If a robot arm's swivel drive fails, a lug on the turning part strikes an upright Ø40 mm post, and this plate ties that post to the cast base. Take the swivel axis as origin, with y pointing forward. The post stands at (0, −282), ends 46 mm above the base and yields sideways at about 250 kN. Round it, a Ø52 mm buffer sleeve rests on the plate. The base offers a flat top about 297 mm wide, ending at y = −348, with M16 threads at (±88, −322) and (±124, −290). Above that top the lug passes at 23 mm, and the turret's skirt sweeps a radius of 235 mm. Post and plate are replaced together after a crash. Indoors, damp and dusty; 300 a year.

The post should fail before its seat does, so I size the plate by the pressure in the post's hole. At 20 mm thick, 250 kN spreads over 40 × 20 mm, or 313 MPa on average, under what S355 bears at this thickness. But the lug strikes on average 14.5 mm above the plate, so it also tips the post, with 250 kN × 24.5 mm = 6.1 kN m about the plate's mid-thickness. A plain hole can't hold that, as its edges would see eight times the average pressure. With the post welded in through the full thickness, the 99 × 20 mm of steel on each side of it bear 6.8 kN m together in bending, so the post still goes first, though narrowly. The plate also leaves 3 mm under the passing lug, so it can't be thicker.

The blank is laser cut, 294 mm wide. An arc of 247 mm radius takes out its inner side and clears the turning skirt by 12 mm. The outer edge stays 2 mm inside the base's. The post's hole is 40.3 mm, so the post slips in before it is welded, and 15 mm of steel remains between it and the arc. With square edges the hole would leave room for beads on the plate's faces only, and those would lift the sleeve or the plate itself. So a vee for the full weld is ground 18 mm deep from below, at 25° into the plate. It opens the hole to 57.1 mm at the underside, which leaves 6 mm to the arc there. The first run of weld melts through the 2 mm above the vee. I ask the post's designer for the other half: a 25° taper over the post's lowest 18 mm, down to Ø23.2 mm at its foot. The weld is dressed flush, so that the plate lies flat on the base.

Four 17.5 mm holes, drilled in a jig, take the M16 screws. Each screw carries about 63 kN sideways in a crash. The blow also tips the plate about the post's far edge, with 250 kN × 34.5 mm = 8.6 kN m at the base's top. The two screws on the lug's side hold that at a mean lever of 126 mm, with a pull of roughly 34 kN each, so all four must be of a high class. The corners have an 8 mm radius, and the plate is tumbled and painted with its post.

The part in CadQuery (millimetres):

```python
"""Stop plate."""

import math
import cadquery as cq

CLEAR = {3: 3.4, 4: 4.5, 5: 5.5, 6: 6.6, 8: 9, 10: 11, 12: 13.5, 16: 17.5, 20: 22}  # ISO 273, medium

BOX_FACE = -348
BOX_SWEEP = 243
STOP_T, STOP_WIDTH = 20, 294
STOP_HOLES = [(-88, -322), (88, -322), (-124, -290), (124, -290)]
J1_BUFFER = (0, -282)
POST_D = 40
VEE_DEPTH, VEE_ANGLE = 18, 25  # the plate's half of the vee for the post's weld; the post's foot has the other

plate = (
    cq.Workplane("XY")
    .center(0, BOX_FACE + 77)
    .rect(STOP_WIDTH, 150)
    .extrude(STOP_T)
    .cut(cq.Workplane("XY").circle(BOX_SWEEP + 4).extrude(STOP_T))
    .edges("|Z")
    .fillet(8)
)

plate = (
    plate.faces(">Z")
    .workplane(origin=(0, 0, STOP_T))
    .pushPoints([J1_BUFFER])
    .hole(POST_D + 0.3)
)

vee_mouth = POST_D + 0.3 + 2 * VEE_DEPTH * math.tan(math.radians(VEE_ANGLE))
vee = (
    cq.Workplane("XY", origin=(*J1_BUFFER, 0))
    .circle(vee_mouth / 2)
    .extrude(STOP_T, taper=VEE_ANGLE)
)
plate = plate.cut(vee)  # from below, it narrows into the hole

plate = (
    plate.faces(">Z")
    .workplane(origin=(0, 0, STOP_T))
    .pushPoints(STOP_HOLES)
    .hole(CLEAR[16])
)

result = plate
```
